This part closes the back of a glue robot's base and travels with an electrics drawer when that is pulled out.

Datum: x from the middle, seen from the front; y from the base's front; z from the bench.

- Base: 650 wide, z 20 to 130. Its side members end at y 508.5, with M4 threads at x ±321, z 42 and 108. They are cut down 3 mm at the top from y 491.5 back.
- The deck stops at y 491.7, its top at z 130; the gap behind it must be closed.
- Drawer: M4 nuts at x ±90 and ±240, z 33.5.
- Mains inlet at x 235, z 72: cut-out 27.5 x 32, M3 screws 40 apart.
- Fan inside at x -20, z 72: 60 square, bore 57, M4 screws on a 50 square; its hub, 31 across, and three struts lie against the panel. Fingers must not reach it.
- An M4 earth stud at x 180, z 72.
- Make 300 a year.

Two faces need closing, the back and the strip behind the deck, and one fold gives both. I laser-cut 1.5 mm DC01 steel and fold an 18 mm flange forward along the top. It lies level with the deck in the side members' cut-down ends, and slides straight out with the drawer.

Four screws near the ends hold panel and drawer to the base; four lower ones join it to the drawer and stay in when it is pulled.

The fan's grille is cut in the panel itself, which saves a bought guard: seven slots 4 mm high at 7 mm pitch, following the bore's circle. A finger cannot pass. They open about 1,300 mm², but the fan's hub and struts cover some 500 of it. Through the 800 mm² left, at half the fan's free flow, 19 m³/h, air leaves at 6.6 m/s. The true flow is to be tested.

The panel is powder coated, with the earth stud bonding it to the drawer. Open edges and the grille are broken first. The stud is pressed in before coating, and its thread and a 12 mm circle round it on the inside are masked, so that its washer bites on bare steel.

The model, in OpenSCAD:

```openscad
// Rear panel. Its outer face lies on y = 0; its flange closes the deck's rear edge.

$fn = 96;
eps = 0.01;

CLEAR_3 = 3.4;
CLEAR_4 = 4.5;
SHEET = 1.5; // sheet covers; every bend has an inner radius of one thickness
BASE_W = 650;
BASE_D = 510;
FOOT_H = 20;
DECK_Z = 130;
DECK_D = 492;
SIDE_OUTER = 8;
TRAY_SCREW_X = [-240, -90, 90, 240];
TRAY_SCREW_Z = 33.5;
REAR_SCREW_X = BASE_W / 2 - SIDE_OUTER / 2;
REAR_SCREW_Z = [42, 108];
REAR_EARTH_AT = [180, 72];
INLET_AT = [235, 72]; // IEC 60320 C14
INLET_CUT = [27.5, 32];
INLET_SCREWS = 40;
FAN_AT = [-20, 72];
FAN_HOLES = 50;
FAN_BORE = 57;
GRILLE_SLOT = 4;
GRILLE_PITCH = 7;

function grid(width, depth, about = [0, 0]) =
    [for (i = [-1, 1], k = [-1, 1]) about + [i * width / 2, k * depth / 2]];

function arc(centre, r, from, to, steps = 24) =
    [for (i = [0:steps])
        let (a = from + (to - from) * i / steps)
        centre + r * [cos(a), sin(a)]];

// The section of a sheet bent once: its outer corner at the origin, its legs along +x and +y.
module angle(long, high, t) {
    polygon(concat(
        arc([2 * t, 2 * t], 2 * t, 180, 270),
        [[long, 0], [long, t]],
        arc([2 * t, 2 * t], t, 270, 180),
        [[t, high], [0, high]]
    ));
}

module holes(points, d) {
    for (p = points) translate(p) circle(d = d);
}

module rounded_rectangle(size, r) {
    offset(r = r) square(size - [2 * r, 2 * r], center = true);
}

module slot(length, width) {
    hull()
        for (k = [-1, 1])
            translate([k * (length - width) / 2, 0]) circle(d = width);
}

TRAY_SCREWS = [for (x = TRAY_SCREW_X) [x, TRAY_SCREW_Z]];
REAR_SCREWS = [for (k = [-1, 1], z = REAR_SCREW_Z) [k * REAR_SCREW_X, z]];
INLET_HOLES = [for (k = [-1, 1]) INLET_AT + [k * INLET_SCREWS / 2, 0]];

module cutouts() {
    holes(concat(REAR_SCREWS, TRAY_SCREWS, grid(FAN_HOLES, FAN_HOLES, FAN_AT)), CLEAR_4);
    holes(INLET_HOLES, CLEAR_3);
    holes([REAR_EARTH_AT], 4);
    translate(INLET_AT) rounded_rectangle(INLET_CUT, 1.5);
    for (k = [-3:3])
        translate(FAN_AT + [0, k * GRILLE_PITCH])
            slot(round(2 * sqrt(pow(FAN_BORE / 2, 2) - pow(k * GRILLE_PITCH, 2))) - 2, GRILLE_SLOT);
}

difference() {
    translate([0, 0, DECK_Z])
        rotate([-90, 0, -90])
            linear_extrude(height = BASE_W, center = true)
                angle(BASE_D - DECK_D, DECK_Z - FOOT_H, SHEET);
    rotate([90, 0, 0])
        translate([0, 0, -eps])
            linear_extrude(height = SHEET + 2 * eps)
                cutouts();
}
```
